A reducer's output turns on crossed rollers, and their outer race is split so that they can be loaded. This is the half next to the housing. Measure from the split face.

- Rollers: 28, 5 across and 4.8 long, on a 62 circle in the split plane, axes at 45° alternately.
- Housing: flat face at +7, with a 69.99 pilot reaching 1.5 into this part.
- Other half: flat, 85 across, held by four M3 x 12 screws that pass through 7 mm of it, on a 79 circle.
- Sixteen M3 screws at even steps pass through on the same circle; the four lie halfway between neighbours.
- Output ring inside, 61 across.
- A 71.5 x 1 O-ring seals the split.
- The whole must pass an 86 bore.
- Worst roller load 780 N.

A load of 780 N on about 3.5 mm of track gives 1.8 GPa of contact pressure, so the raceway must be hard. I use 100Cr6, turned from tube and drilled and tapped while soft. The raceway is then induction hardened and ground.

The race is one flank of a 90° V. A relief at its root, 0.3 deep, lets the grinding wheel run out. The 63 bore clears the turning ring by 1 mm all round. The recess for the housing's pilot is 70 across and 1.8 deep, so the pilot never bottoms and the flat faces meet.

The O-ring groove is 0.75 deep, which squeezes the cord by a quarter. It fits between the V and the screw holes with about 0.8 mm of metal to the holes. The four M3 threads go right through, so no blind tapping is needed.

The part in OpenSCAD (millimetres):

```openscad
// Front race. The split face lies at z = -35, and +Z points to the housing.

$fn = 192;

EDGE = 0.3;  // broken edges and small lead-ins
BARREL_D = 85;
HOUSING_Z = -28;
PILOT_D = 70;
PILOT_H = 1.5;
HALF_T = 7;
RACE_Z = HOUSING_Z - HALF_T;
ROLLER_PCD = 62;
ROLLER_D = 5;
VEE = ROLLER_D / sqrt(2);  // from the roller circle to the root of each 90 degree V
HALF_BORE = ROLLER_PCD + 1;
RELIEF_W = 1.1;  // wheel relief at the root of each V
RELIEF_DEPTH = 0.3;
PILOT_RECESS = PILOT_H + EDGE;
SPLIT_GROOVE = [71.5, 74.2, 0.75];
REAR_PCD = 79;
REAR_THREAD = 3;
REAR_HOLE_D = 3.2;
HOUSING_SCREWS = 16;
RACE_SCREWS = 4;
RACE_SCREW_ANGLE = 2.5 * 360 / HOUSING_SCREWS;
eps = 0.01;

// The room of a face groove, sunk upwards from face_z.
module o_ring_groove(groove, face_z) {
    inside = groove[0];
    outside = groove[1];
    depth = groove[2];
    translate([0, 0, face_z - eps])
        linear_extrude(depth + eps)
            difference() {
                circle(d = outside);
                circle(d = inside);
            }
}

// One flank of the outer V with its half of the relief, from the bore to the split.
function outer_raceway() =
    let (root_r = ROLLER_PCD / 2 + VEE)
    [
        [HALF_BORE / 2, RACE_Z + root_r - HALF_BORE / 2],
        [root_r - RELIEF_W / 2, RACE_Z + RELIEF_W / 2],
        [root_r + RELIEF_DEPTH, RACE_Z + RELIEF_W / 2],
        [root_r + RELIEF_DEPTH, RACE_Z]
    ];

module section() {
    recess_z = HOUSING_Z - PILOT_RECESS;
    polygon(concat(outer_raceway(), [
        [BARREL_D / 2 - EDGE, RACE_Z],
        [BARREL_D / 2, RACE_Z + EDGE],
        [BARREL_D / 2, HOUSING_Z - EDGE],
        [BARREL_D / 2 - EDGE, HOUSING_Z],
        [PILOT_D / 2 + EDGE, HOUSING_Z],
        [PILOT_D / 2, HOUSING_Z - EDGE],
        [PILOT_D / 2, recess_z],
        [HALF_BORE / 2, recess_z]
    ]));
}

// A ring of through holes on the rear pitch circle.
module screw_holes(d, count, start = 0) {
    for (i = [0 : count - 1])
        rotate([0, 0, start + i * 360 / count])
            translate([REAR_PCD / 2, 0, RACE_Z - eps])
                cylinder(d = d, h = HALF_T + 2 * eps);
}

difference() {
    rotate_extrude() section();
    o_ring_groove(SPLIT_GROOVE, RACE_Z);
    screw_holes(REAR_HOLE_D, HOUSING_SCREWS);
    screw_holes(REAR_THREAD, RACE_SCREWS, RACE_SCREW_ANGLE);
}
```
